Two of these go in each battery holder, 200,000 a year. Each presses on the flat minus end of an AA cell and carries its current, 0.53 A at most.

One end sits on a metal plate, around a round collar of 5.55 mm outside diameter that stands 0.9 high and is spread afterwards to hold the first coil. The cell's end stops between 3.9 and 4.9 mm from the plate, depending on the cell's length. There the force should be between 3 and 7 N: enough for good contact when the toy hits something, but easy for a child's fingers. The spring must not close solid, and must recover after years with a cell in place. The bay is 14.5 mm across. Indoor use.

The collar sets the inside diameter. With 0.5 mm wire on a 6 mm mean diameter, the coil measures 5.5 inside and sits tightly on 5.55.

Four active turns give 79,000 x 0.5⁴ / (8 x 6³ x 4) = 0.71 N/mm. The free length is 11 mm, so the longest cell sees about 5 N and the shortest about 4.4. Solid height is roughly 3.3 mm, below the 3.9 available. At 5 N the wire's shear stress is 8 x 5 x 6 / (π x 0.5³) = 610 MPa, which spring steel holds for years without setting.

The plate end has one nearly closed turn, which the collar can grip all round. The cell end has half a closed turn, to lie flatter on the cell. The wire is coiled first, then nickel plated for contact and baked, since plating can make hard wire brittle.

CAD program (build123d, mm):

```python
"""Cell spring. At its free length: the holder is sold empty, and a cell presses it to 4 or 5, with 4 to 5 N."""

from build123d import *

SPRING_WIRE, SPRING_D, SPRING_PITCH, SPRING_TURNS = 0.5, 6, 2.4, 4
SPRING_END_PITCH, SPRING_END_TURNS = 0.6, 1
SPRING_COILS = [(SPRING_END_TURNS, SPRING_END_PITCH), (SPRING_TURNS, SPRING_PITCH), (SPRING_END_TURNS / 2, SPRING_END_PITCH)]

with BuildPart() as spring:
    with BuildLine() as wire:
        z, angle = SPRING_WIRE / 2, 0
        for turns, pitch in SPRING_COILS:
            add(Edge.make_helix(pitch, turns * pitch, SPRING_D / 2, (0, 0, z)).rotate(Axis.Z, angle))
            z, angle = z + turns * pitch, angle + 360 * turns
        path = wire.wire()
    with BuildSketch(Plane(path @ 0, z_dir=path % 0)):
        Circle(SPRING_WIRE / 2)
    sweep(path=path, is_frenet=True)

result = spring.part
```
